In a lift-off lid, an insulating bush holds one spring contact above a pin on the base and lets a metal strip up to it. Datum: bush axis at the lid's underside, z up, y rearward.

- Lid: 5.5 mm thick. Its hole is 12.4 mm, with a flat at y = 5.5 in the lower 3 mm.
- A cap with an M12 x 0.75 internal thread from z = 5.5 to 31.5 is tightened from above; the bush must not turn.
- The contact's insulator has a 6 mm nose below an 8.7 mm cup. The cup's underside rests at z = 23.
- The pin's sleeve enters from below: 8.2 mm wide, up to z = 20.5. Its foot is 11 mm wide up to z = -2, then tapers from 9.6 to 9 mm by z = -0.5.
- The strip, 3 x 0.5 mm, rises from z = 2 past the bush's top, between y = -4.6 and -5.1.
- Contact drag is 0.6 N. Buffer splashes occur.
- A 12 mm test finger must not enter.
- 300 pieces a year.

The bush clamps itself in the lid, seats the contact's insulator and clears both a rising sleeve and a strip. It is nearly all round, so I turn it from acetal, an insulator that cuts clean fine threads, then mill the flat and slot.

A 14.5 mm flange, 1.5 mm thick, bears under the lid and stays 0.5 mm above the sleeve's foot. The M12 x 0.75 thread is shallow, which suits a wall of only 1.6 mm. A flat 5.3 mm from the axis stops the bush turning and leaves 0.2 mm of play for centring.

The bore is 8.8 mm, too narrow for the test finger. An inner lip with a 6.1 mm hole carries the cup at z = 23. Its underside is 1 mm above the sleeve at the lid's lowest position. The mouth widens to 10 mm because the sleeve's tapered foot would jam in a straight 8.8 mm bore.

The slot is 5 mm wide and open at the top. It gives the strip 1 mm a side, keeps it inside the thread and leaves the lip's hole closed all round.

The part in build123d (millimetres):

```python
"""Slotted bush."""

from build123d import *

EDGE = 0.5
FLANGE_D, FLANGE_H, BUSH_BORE, MOUTH_D, MOUTH_H = 14.5, 1.5, 8.8, 10, 2.5
BUSH_D = 12
BUSH_L = 30
BUSH_FLAT = 5.3
BUSH_LIP_Z, BUSH_LIP_H, BUSH_LIP_D = 23, 1.5, 6.1
TAB_SLOT_W = 5
TAB_SLOT_Y = 3.8
UP = (Align.CENTER, Align.CENTER, Align.MIN)
DOWN = (Align.CENTER, Align.CENTER, Align.MAX)


def rim(part, z, d):
    """The round edge of diameter d at height z."""
    return [e for e in part.edges().filter_by(GeomType.CIRCLE)
            if abs(e.arc_center.Z - z) < 0.01 and abs(2 * e.radius - d) < 0.01]


def make_bush():
    with BuildPart() as bush:
        Cylinder(FLANGE_D / 2, FLANGE_H, align=DOWN)
        Cylinder(BUSH_D / 2, BUSH_L, align=UP)
        chamfer(rim(bush, -FLANGE_H, FLANGE_D) + rim(bush, BUSH_L, BUSH_D), EDGE)
        with Locations((0, BUSH_FLAT)):
            Box(BUSH_D, BUSH_D, BUSH_L, align=(Align.CENTER, Align.MIN, Align.MIN), mode=Mode.SUBTRACT)
        with Locations((0, 0, BUSH_L)):
            CounterBoreHole(BUSH_LIP_D / 2, BUSH_BORE / 2, BUSH_L - BUSH_LIP_Z)
        with Locations((0, 0, -FLANGE_H)):
            Cylinder(BUSH_BORE / 2, FLANGE_H + BUSH_LIP_Z - BUSH_LIP_H, align=UP, mode=Mode.SUBTRACT)
            Cone(MOUTH_D / 2, BUSH_BORE / 2, MOUTH_H, align=UP, mode=Mode.SUBTRACT)
    return bush.part


with BuildPart() as bush:
    add(make_bush())
    with BuildSketch(Plane.XZ.offset(TAB_SLOT_Y)):
        with Locations((0, BUSH_L + EDGE)):
            SlotOverall(2 * BUSH_L, TAB_SLOT_W, rotation=90)
    extrude(amount=BUSH_D, mode=Mode.SUBTRACT)

result = bush.part
```
